Requirements for the intermediate gear in a robot's wrist, which passes motion between two equal pinions without changing the speed:
- The pinions have module 1.5, 24 teeth and a 20° pressure angle. They are 10 mm wide and sit at opposite sides, each 57 mm from this gear's axis.
- It turns on one ball bearing, 12 × 28 × 8 mm, on a fixed pin. The pin has a 16 mm shoulder behind the bearing.
- The bearing's rear face lies 2 mm in front of the pinions' rear faces, and its front face is level with theirs.
- The round pocket is 86 mm across and 15 mm deep.
- Each mesh carries 950 N at peak, in either direction, at up to 850 rpm.
- Grease; no access without dismantling. 300 a year.

Centres of 57 mm and 24 teeth leave 52 teeth here. Tips at 81 mm clear the pocket by 2.5 mm all round.

Each tooth meets two pinions per turn, on opposite flanks. The small pinions set the flank pressure, about 930 MPa at peak before load factors. That calls for case-hardened 16MnCr5, hobbed before hardening.

The gear is 10 wide, like its mates, and the bearing lies inside it. The seat is ground to 27.99 for a light press fit and is 8 deep. A 2 mm lip behind it stops the outer ring. The lip's opening is 24, which clears the pin's 16 mm shoulder. No key is needed, since the gear only passes torque on.

Both tooth forces push the same way, so the bearing sees 1.9 kN at peak. Its static rating is about 2.4 kN.

The part in build123d (millimetres):

```python
"""Idler gear."""

import math
from dataclasses import dataclass
from functools import cache
from build123d import *

BEARING_TIGHT = 0.01  # ground k5 journals and M6 seats in steel; twice that in the N7 seats in aluminium


def polar(radius, angle, centre=(0, 0)):
    return (centre[0] + radius * math.cos(math.radians(angle)), centre[1] + radius * math.sin(math.radians(angle)))


def box_of(a0, a1, b0, b1):
    return [(a0, b0), (a1, b0), (a1, b1), (a0, b1)]


def point(side, level, spot=(0, 0)):
    xyz = list(spot[:2])
    xyz.insert("XYZ".index(side[-1]), level)
    return Vector(*xyz)


@dataclass(frozen=True)
class Key:
    """DIN 6885 A. sunk: its depth in the shaft."""

    shaft: float
    width: float
    height: float
    sunk: float
    length: float

    @property
    def floor(self):
        return self.shaft / 2 - self.sunk

    @property
    def roof(self):
        return self.floor + self.height + 0.3


@dataclass(frozen=True)
class Gear:
    """A spur gear: teeth from z = 0 to face, then its hub."""

    module: float
    teeth: int
    face: float
    bore: float
    hub: float
    length: float
    key: Key = None

    @property
    def radius(self):
        return self.module * self.teeth / 2


SHOULDER = (150, 565)
UPPER_ARM = 870
POSE = {"J1": -75, "J2": 14, "J3": 52, "J4": -142.5, "J5": 42, "J6": -28}
BACKLASH = 0.04
LARGE_KEY = Key(32, 10, 8, 5, 40)
J3_KEY = Key(24, 8, 7, 4, 32)
SMALL_KEY = Key(14, 5, 5, 3, 20)
J1_PINION = Gear(2.5, 28, 26, 32, 50, 56, LARGE_KEY)
J3_PINION = Gear(2, 25, 21, 24, 38, 43, J3_KEY)
J4_PINION = Gear(1.5, 24, 16, 14, 26, 71, SMALL_KEY)
J5_PINION = Gear(1.5, 28, 16, 14, 26, 52, SMALL_KEY)
J6_PINION = Gear(1.5, 26, 16, 14, 26, 32, SMALL_KEY)
PINIONS = {"J1": J1_PINION, "J3": J3_PINION, "J4": J4_PINION, "J5": J5_PINION, "J6": J6_PINION}  # their teeth are chamfered, to slide into mesh
IDLER = Gear(1.5, 52, 10, 28 - BEARING_TIGHT, 0, 10)
PLATE = 30
ELBOW_LUG_FACE = 117
PLANES = {"X": Plane.YZ, "Y": Plane.XZ, "Z": Plane.XY}
SUBTRACT = Mode.SUBTRACT


def outline(corners, radius=0, plane=Plane.XY):
    """A polygon with rounded corners; a corner's third number is its own radius."""
    if sum(p[0] * q[1] - q[0] * p[1] for p, q in zip(corners, corners[1:] + corners[:1])) < 0:
        corners = corners[::-1]
    with BuildSketch(plane, mode=Mode.PRIVATE) as sketch:
        Polygon(*[corner[:2] for corner in corners], align=None)
        for a, b, *own in corners:
            if size := own[0] if own else radius:
                fillet(sketch.vertices().sort_by_distance((a, b, 0))[0], size)
    return sketch.sketch.face()


def plane_at(axis, level):
    return Plane(point(axis, level), PLANES[axis].x_dir, PLANES[axis].z_dir)


def prism(axis, start, end, corners, radius=0, taper=0, grow=0, mode=Mode.ADD):
    """Extrudes an outline along an axis; taper narrows it toward its end."""
    face, way = outline(corners, radius, plane_at(axis, start)), point(axis, 1 if end > start else -1)
    if grow:
        face = Face(face.outer_wire().offset_2d(grow))
    return extrude(face if face.normal_at().dot(way) > 0 else -face, abs(end - start), taper=taper, mode=mode)


def turned(profile, axis="Z", spot=(0, 0), mode=Mode.ADD):
    """Revolves (radius, level) corners about an axis."""
    origin, way, out = point(axis, 0, spot), point(axis, 1), point(axis, 0, (1, 0))
    return revolve(outline(profile, 0, Plane(origin, out, out.cross(way))), Axis(origin, way), mode=mode)


def keyway(key, start, end):
    prism("Z", start, end, box_of(0, key.roof, -key.width / 2, key.width / 2), mode=SUBTRACT)


STOP_PAD = (36, 26, 6)


def broken(profile):
    """A profile whose corners with a third number are chamfered by it."""
    corners = []
    for before, (r, level, *size), after in zip(profile[-1:] + profile, profile, profile[1:] + profile[:1]):
        here = Vector(r, level)
        corners += [here + (Vector(*p[:2]) - here).normalized() * size[0] for p in (before, after)] if size else [here]
    return [(round(p.X, 4), round(p.Y, 4)) for p in corners]


def gap_flank(module, teeth, backlash, tip=1):
    """One side of a tooth gap as (radius, angle from the gap's middle): three points of the root fillet, then two more of the involute."""
    pitch, pressure = module * teeth / 2, math.radians(20)
    base, root = pitch * math.cos(pressure), pitch - 1.25 * module

    def on_flank(r):
        angle = math.acos(min(base / r, 1))
        return r, (math.pi / 2 + backlash) * module / 2 / pitch - (math.tan(pressure) - pressure) + math.tan(angle) - angle

    foot, floor = on_flank(root + 0.42 * module), 0.12 * module / pitch
    flank = [(root, floor), (root + 0.11 * module, 0.33 * floor + 0.67 * foot[1]), foot, on_flank(pitch), on_flank(pitch + tip * module)]
    return [(r, math.degrees(angle)) for r, angle in flank]


def gear_blank(gear):
    tip, hole = gear.radius + gear.module, gear.bore / 2
    hub = [(gear.hub / 2, gear.face), (gear.hub / 2, gear.length, 0.4)] if gear.hub else []
    lip = [(hole, 2), (hole - 2, 2), (hole - 2, 0)] if not gear.key else [(hole, 0, 0.4)]
    lead = (gear.module,) * (gear in PINIONS.values())
    return broken([(tip, 0, *lead), (tip, gear.face), *hub, (hole, gear.length, 0.4), *lip])


def toothed(module, teeth, backlash=BACKLASH, tip=1):
    """The face of a gear or spline, with a gap on its X axis."""
    flank, step = gap_flank(module, teeth, backlash, tip), 360 / teeth
    with BuildSketch(mode=Mode.PRIVATE) as wheel:
        with BuildLine():
            for k in range(teeth):
                rising = [polar(r, k * step + angle) for r, angle in flank]
                falling = [polar(r, (k + 1) * step - angle) for r, angle in flank]
                arcs = [Edge.make_three_point_arc(*side[i:i + 3]) for side in (rising, falling) for i in (0, 2)]
                add([*arcs, Edge.make_line(rising[-1], falling[-1]), Edge.make_line(falling[0], polar(flank[0][0], (k + 1) * step + flank[0][1]))])
        make_face()
    return wheel.sketch


@cache
def spur_gear(gear):
    with BuildPart() as wheel:
        with BuildSketch():
            add(toothed(gear.module, gear.teeth))
            Circle(gear.radius - 2 * gear.module, mode=SUBTRACT)
        extrude(amount=gear.face)
        if gear in PINIONS.values():
            turned([(gear.radius, 0), (gear.radius + 2 * gear.module, 0), (gear.radius + 2 * gear.module, 2 * gear.module)], mode=SUBTRACT)
        turned([(min(r, gear.radius - 1.5 * gear.module), z) for r, z in gear_blank(gear)])
        if gear.key:
            keyway(gear.key, 0, gear.length)
    return wheel.part


BASE = Pos(0, 0, PLATE) * Rot(0, 0, 180)
TURRET = BASE * Rot(0, 0, POSE["J1"])
J2_FRAME = TURRET * Pos(SHOULDER[0], 0, SHOULDER[1])
ARM = J2_FRAME * Rot(0, POSE["J2"], 0)
J3_FRAME = ARM * Pos(0, 0, UPPER_ARM)
ELBOW = J3_FRAME * Rot(0, -POSE["J3"], 0)


def on_flank(inner, outer, hand):
    """The place of a stop pad on a flank of the elbow's lug."""
    along = (point("Y", 0, outer) - point("Y", 0, inner)).normalized()
    return ELBOW * Plane(point("Y", ELBOW_LUG_FACE - STOP_PAD[1] / 2, outer) - along * (STOP_PAD[0] / 2 + 8), along, along.cross(Vector(0, hand, 0))).location


result = spur_gear(IDLER)
```
